First gear on the motor of a palm-sized toy. The motor has a 0.8 mm knurled shaft that stands 1.8 mm out of its face, which is our datum. It runs at 7,200 rpm both ways; torque is 0.07 N mm running and about 0.17 at stall.

It drives a PA6 wheel of 36 teeth, module 0.3, 20 degrees, profile shift -0.4, on 6.75 mm centres. We need 4:1. The wheel's teeth lie from 0.65 to 1.70 mm off the motor's face. The case wall stands at 2.0 mm, with a small recess opposite the shaft. Light grease, no other care for life. Noise matters, since the toy is used in living rooms. Quantity: 200,000 a year.

Four to one against 36 teeth means nine teeth. Unshifted, so few would be deeply undercut, so the profile is shifted by +0.4, which balances the wheel's -0.4 and keeps the 6.75 mm centres. The shift also moves the root out to 1.05 mm radius, leaving 0.66 mm of plastic round the bore.

The shift thins the tips, so the addendum is cut to 0.9 modules. That leaves a land of about 0.08 mm; a full addendum would leave 0.02.

The teeth run from 0.2 to 1.8 mm off the motor's face. They cover the wheel with 0.1 mm to spare at the outer end and don't rub on the motor.

Acetal runs quietly against nylon. At stall the tooth force is only 0.17 / 1.35 = 0.13 N. The bore is 0.78 mm, a press fit on the knurl. Moulding with a ring gate round the bore fills all teeth evenly.

CAD program (CadQuery, mm):

```python
"""Motor pinion."""

import math
import cadquery as cq

MODULE, PRESSURE_ANGLE, BACKLASH, DEDENDUM = 0.3, 20, 0.04, 1.4
PINION = (9, 0.4, 0.9)
KNURL_FIT = 0.02
MOTOR_SHAFT_D = 0.8
MOTOR_SHAFT = 1.8
PINION_BORE = MOTOR_SHAFT_D - KNURL_FIT


def teeth(gear, z):
    """An involute gear with one tooth on +x."""
    count, shift, addendum = gear
    pitch, alpha = MODULE * count / 2, math.radians(PRESSURE_ANGLE)
    base, root = pitch * math.cos(alpha), pitch - MODULE * (DEDENDUM - shift)
    tip = pitch + MODULE * (addendum + shift)
    thickness = MODULE * (math.pi / 2 + 2 * shift * math.tan(alpha)) - BACKLASH

    def flank(radius, tooth, side):
        beta = math.acos(min(base / radius, 1))
        half = thickness / (2 * pitch) + math.tan(alpha) - alpha - math.tan(beta) + beta
        angle = 2 * math.pi * tooth / count + side * half
        return radius * math.cos(angle), radius * math.sin(angle)

    start = max(base, root)
    middle = (start + tip) / 2
    outline = cq.Workplane("XY", origin=(0, 0, z[0])).moveTo(*flank(start, 0, -1))
    for k in range(count):
        outline = (
            outline.threePointArc(flank(middle, k, -1), flank(tip, k, -1))
            .lineTo(*flank(tip, k, 1))
            .threePointArc(flank(middle, k, 1), flank(start, k, 1))
        )
        if root < base:
            outline = outline.lineTo(*flank(root, k, 1)).lineTo(*flank(root, k + 1, -1))
        if k < count - 1:
            outline = outline.lineTo(*flank(start, k + 1, -1))
    return outline.close().extrude(z[1] - z[0])


pinion = teeth(PINION, (0.2, MOTOR_SHAFT)).cut(
    cq.Workplane("XY").circle(PINION_BORE / 2).extrude(MOTOR_SHAFT)
)

result = pinion
```
